This is the right wall of a tracked rover's chassis. x runs forward from the middle bracket, z up from the floor, y outward from the centreline.

- Three brackets on its inner face, y 78: M4 screws at x -45, 0, 45, z 64.5 and 82.5.
- Four wheel arms on M5 screws at x -81.5, -36.5, 8.5, 53.5, z 40. Each pushes up with 33 N at y 115.
- On each arm a 5 mm pin, 13 mm from the pivot, must stop at 82 and 112 degrees above forward.
- Spring screws, M2.5, 22.5 ahead of each pivot at z 81: 59 N.
- Idler screw, M3, at x -108, z 55.5, adjustable fore and aft over 5.5 in all.
- Gear motor: face at y 83, shaft at x 116.5, z 55.5, boss 12 mm, six M3 holes on a 31 mm circle centred 7 behind the shaft, one straight above.

Stay 30 mm off the floor and inside the track at y 95. 500 a year.

Everything but the motor wants a plate with its inner face at y 78; the motor wants 83. I cut one 2 mm sheet of aluminium 5052 by laser and joggle its front 5 mm outward in a die, which saves a separate motor plate and its screws. The joggle starts at x 80, just past the last spring screw at x 76.

The plate is 251 mm long and runs from z 35 to 89. That leaves only 5 mm from the pivot centres to the lower edge, which is acceptable because wheels and springs both push the pivots upward, away from that edge.

The stops are cut into the plate as curved slots, 5.8 mm wide, so the 5 mm pin has 0.4 mm on each side and meets the slot's ends at 82 and 112 degrees. The idler has a straight slot, 3.4 mm wide. The motor's boss sits in a 12.3 mm hole, with 3.4 mm holes for its screws.

The model, in CadQuery:

```python
"""Right side plate, lying on its inner face: x as in the rover, y for the height above the floor, z outward, with z = 0 where the rover has y 78."""

import math
import cadquery as cq

CLEAR = {2: 2.4, 2.5: 2.7, 3: 3.4, 4: 4.5}  # clearance holes
SHEET, BEND_R = 2, 2
KNUCKLE_R = 1.8
GROUSER_R = 2.7
WHEEL_D = 38
WHEEL_Z = GROUSER_R + KNUCKLE_R + WHEEL_D / 2
STATION = 45  # from wheel to wheel, and from bracket to bracket
WHEEL_XS = [68.5 - k * STATION for k in range(4)]
END_Z, SPROCKET_X, IDLER_X = 55.5, 116.5, -108
IDLER_TRAVEL = 5.5  # in a slot under its post; it changes the track's path by 9.9, more than a link
PLATE_TOP, PLATE_BOTTOM, PLATE_REAR, PLATE_FRONT, PLATE_R = 89, 35, -121.5, 129.5, 12
PLATE_BEVELS = dict(rear_top=23.5, rear_bottom=14, front_bottom=12, front_top=15.5)
JOGGLE_X, JOGGLE, JOGGLE_ANGLE = 80, 5, 75
JOGGLE_FLAT = (JOGGLE - (2 * BEND_R + SHEET) * (1 - math.cos(math.radians(JOGGLE_ANGLE)))) / math.sin(math.radians(JOGGLE_ANGLE))
JOGGLE_RUN = (2 * BEND_R + SHEET) * math.sin(math.radians(JOGGLE_ANGLE)) + JOGGLE_FLAT * math.cos(math.radians(JOGGLE_ANGLE))
AXLE_AHEAD, AXLE_BELOW = 15, 16.5  # from the arm's pivot
PIVOT_Z, PIVOT_HOLE = WHEEL_Z + AXLE_BELOW, 5.3
PIVOT_XS = [x - AXLE_AHEAD for x in WHEEL_XS]
ARM_SWING, CRANK_R, CRANK_ANGLE = 30, 13, 82
SLOT_W = 5.8
STOP_D = 5
ANCHOR_AHEAD, ANCHOR_Z = 22.5, 81
DECK_Z = 99
DECK_UNDER = DECK_Z - SHEET
BRACKET_XS = (STATION, 0, -STATION)
BRACKET_HOLES = (14.5, 32.5)
MOTOR_OFF = 7
MOTOR_PCD = 31
BOSS_D = 12
MOTOR_HOLES = [(MOTOR_PCD / 2 * math.cos(math.radians(a)) - MOTOR_OFF, MOTOR_PCD / 2 * math.sin(math.radians(a))) for a in range(30, 360, 60)]
MOTOR_SEAT = [(SPROCKET_X, END_Z, BOSS_D + 0.3)] + [(SPROCKET_X + x, END_Z + z, CLEAR[3]) for x, z in MOTOR_HOLES]  # the holes that its face mates with


def polar(r, degrees, about=(0, 0)):
    return about[0] + r * math.cos(math.radians(degrees)), about[1] + r * math.sin(math.radians(degrees))


def joggled_sheet():
    """The bent sheet, from the floor up to the plate's top."""
    inner, outer = BEND_R, BEND_R + SHEET
    first, second = (JOGGLE_X, outer), (JOGGLE_X + JOGGLE_RUN, JOGGLE - inner)  # centres of the bends
    half = JOGGLE_ANGLE / 2
    return (
        cq.Workplane("XZ")
        .moveTo(PLATE_REAR, 0)
        .lineTo(JOGGLE_X, 0)
        .threePointArc(polar(outer, half - 90, first), polar(outer, JOGGLE_ANGLE - 90, first))
        .lineTo(*polar(inner, 90 + JOGGLE_ANGLE, second))
        .threePointArc(polar(inner, 90 + half, second), polar(inner, 90, second))
        .lineTo(PLATE_FRONT, JOGGLE)
        .lineTo(PLATE_FRONT, JOGGLE + SHEET)
        .lineTo(*polar(outer, 90, second))
        .threePointArc(polar(outer, 90 + half, second), polar(outer, 90 + JOGGLE_ANGLE, second))
        .lineTo(*polar(inner, JOGGLE_ANGLE - 90, first))
        .threePointArc(polar(inner, half - 90, first), polar(inner, -90, first))
        .lineTo(PLATE_REAR, SHEET)
        .close()
        .extrude(-PLATE_TOP)
    )


def side_outline():
    """A side plate's outline seen from the right, y for the height, as a block to trim the sheet with."""
    b = PLATE_BEVELS
    corners = [(PLATE_REAR + b["rear_top"], PLATE_TOP), (PLATE_REAR, PLATE_TOP - b["rear_top"]), (PLATE_REAR, PLATE_BOTTOM + b["rear_bottom"]),
               (PLATE_REAR + b["rear_bottom"], PLATE_BOTTOM), (PLATE_FRONT - b["front_bottom"], PLATE_BOTTOM), (PLATE_FRONT, PLATE_BOTTOM + b["front_bottom"]),
               (PLATE_FRONT, PLATE_TOP - b["front_top"]), (PLATE_FRONT - b["front_top"], PLATE_TOP)]
    return cq.Workplane("XY").polyline(corners).close().extrude(JOGGLE + 2 * SHEET, both=True).edges("|Z").fillet(PLATE_R)


def crank_slot():
    """A cutter for the arc slot of an arm's stop, about the arm's pivot."""
    overrun = math.degrees((SLOT_W - STOP_D) / 2 / CRANK_R)
    start, end = CRANK_ANGLE + overrun, CRANK_ANGLE + ARM_SWING - overrun
    middle = (start + end) / 2
    inner, outer = CRANK_R - SLOT_W / 2, CRANK_R + SLOT_W / 2
    return (
        cq.Workplane("XY")
        .moveTo(*polar(outer, start))
        .threePointArc(polar(outer, middle), polar(outer, end))
        .threePointArc(polar(SLOT_W / 2, end + 90, polar(CRANK_R, end)), polar(inner, end))
        .threePointArc(polar(inner, middle), polar(inner, start))
        .threePointArc(polar(SLOT_W / 2, start - 90, polar(CRANK_R, start)), polar(outer, start))
        .close()
        .extrude(JOGGLE + 2 * SHEET, both=True)
    )


plate = (
    joggled_sheet()
    .intersect(side_outline())
    .copyWorkplane(cq.Workplane("XY", origin=(0, 0, JOGGLE + SHEET)))
    .pushPoints([(x, DECK_UNDER - d) for x in BRACKET_XS for d in BRACKET_HOLES])
    .hole(CLEAR[4])
    .pushPoints([(x, PIVOT_Z) for x in PIVOT_XS])
    .hole(PIVOT_HOLE)
    .pushPoints([(x + ANCHOR_AHEAD, ANCHOR_Z) for x in PIVOT_XS])
    .hole(CLEAR[2.5])
    .pushPoints([(IDLER_X, END_Z)])
    .slot2D(IDLER_TRAVEL + CLEAR[3], CLEAR[3])
    .cutBlind(-(JOGGLE + 2 * SHEET))
)
for x, z, d in MOTOR_SEAT:
    plate = plate.pushPoints([(x, z)]).hole(d)
for x in PIVOT_XS:
    plate = plate.cut(crank_slot().translate((x, PIVOT_Z, 0)))

result = plate
```
